Two of these hang under the table of a small slide and carry its balls; 3,000 are needed a year. Take the line of ball centres as datum, with X along it.
- Eleven 5 mm balls at 6.5 mm pitch run in a cage that moves between X -1.5 and 77.5 on this rail. They are slid in from one end.
- The opposite rail's face lies 1 mm beyond the ball line.
- The table gives a wall 11 mm behind the line and a ceiling 6 mm above it. On one side the wall stands at 11.3 mm instead, and four M4 set screws through it, level with the line at X 10, 25, 40 and 64.5, press the rail onto the balls with 1.5 kN in all. Six M4 screws come through the ceiling, 7.3 mm behind the line, at X 13 to 68 in steps of 11.
- A plate on each end, held by an M3 screw 7.3 mm behind the line, keeps the cage in.
- Loads act in every direction across the line. The worst ball takes 0.7 kN sideways.
- Left and right should be one part number.

The balls must carry load up, down and sideways in a single row, so the raceway is a gothic arch touching each ball at 45°. Its radius is 2.65 mm, 0.53 of the ball, and the 0.7 kN splits into 0.5 kN at each of two contacts. That calls for hardened bearing steel, 100Cr6.

I start from flat bar, cut the groove and threads soft, induction harden only the raceway so that the threads stay tough, then grind. A relief 1.5 mm wide at the bottom gives the wheel run-out. The arch does need a formed wheel.

The section is 10 × 12 mm and the length 82 mm, which leaves the cage 1.5 mm at each end of its travel. The M4 threads go right through and the section is symmetrical about the ball line, so the rail turned over serves the other side. A 6 mm countersink at each end of the raceway leads the balls in.

CAD program (CadQuery, mm):

```python
"""Table rail. Origin on the ball line; turned over about it, it serves the other side."""

from math import radians, sqrt, tan
import cadquery as cq

POINT = 140  # drill point
M3 = (3, 0.5, 2.5)
M4 = (4, 0.7, 3.3)
BALL_D = 5
BALL_Y = 12
RAIL_H, RAIL_GAP = 12, 2
PRELOAD = 0.006  # by which the set screws make the rails squeeze the balls, 1.5 kN in all
ARCH_R = 0.53 * BALL_D  # gothic arch: each of a ball's four contacts bears 1.9 kN, and the worst ball's 0.7 kN sideways asks 0.5
ARCH_SHIFT = (ARCH_R - (BALL_D - PRELOAD) / 2) / sqrt(2)  # of each flank's centre from the ball's, for contact at 45 degrees
RELIEF_W, RELIEF_DEEP = 1.5, 0.3  # run-out for the grinding wheel
ENTRY_D = 6  # countersink at each end of a raceway, which leads the balls in
TABLE_RAIL_X, TABLE_RAIL_W = (-3, 79), 10
RAIL_SCREW_X = range(13, 69, 11)
RAIL_SCREW_Y = 19.3
END_TAP, END_DRILL = 5.5, 7


def raceway(start, end):
    """A gothic arch with its relief, round the ball line; its apex points to +y."""
    section = cq.Workplane("YZ", origin=(start, 0, 0))
    lower, upper = [
        section.moveTo(-ARCH_SHIFT, half * ARCH_SHIFT).circle(ARCH_R).extrude(end - start)
        for half in (-1, 1)
    ]
    relief = section.moveTo(BALL_D / 2, 0).rect(2 * RELIEF_DEEP, RELIEF_W).extrude(end - start)
    return lower.intersect(upper).union(relief)


def entry(x):
    """A 90 degree countersink in a rail's flank, on the end of a raceway."""
    return cq.Workplane(
        obj=cq.Solid.makeCone(
            0, ENTRY_D, ENTRY_D, pnt=cq.Vector(x, (RAIL_GAP + ENTRY_D) / 2, 0), dir=cq.Vector(0, -1, 0)
        )
    )


def tapped(x, y, thread, tap, drill):
    """A blind tapped hole along +x, with a drill's point."""
    tap_r, drill_r = thread[0] / 2, thread[2] / 2
    return (
        cq.Workplane("XY", origin=(x, y, 0))
        .polyline([
            (0, 0),
            (0, tap_r),
            (tap, tap_r),
            (tap, drill_r),
            (drill, drill_r),
            (drill + drill_r / tan(radians(POINT / 2)), 0),
        ])
        .close()
        .revolve(360, (0, 0, 0), (1, 0, 0))
    )


start, end = TABLE_RAIL_X
y = RAIL_SCREW_Y - BALL_Y
rail = (
    cq.Workplane("XY", origin=(start, RAIL_GAP / 2, 0))
    .box(end - start, TABLE_RAIL_W, RAIL_H, centered=(False, False, True))
    .cut(raceway(start, end))
)
for x in TABLE_RAIL_X:
    rail = rail.cut(entry(x))
rail = (
    rail.faces(">Z")
    .workplane(origin=(0, y, 0))
    .pushPoints([(x, 0) for x in RAIL_SCREW_X])
    .hole(M4[0])
)
end_hole = tapped(start, y, M3, END_TAP, END_DRILL)
rail = rail.cut(end_hole).cut(end_hole.mirror("YZ", ((start + end) / 2, 0, 0)))

result = rail
```
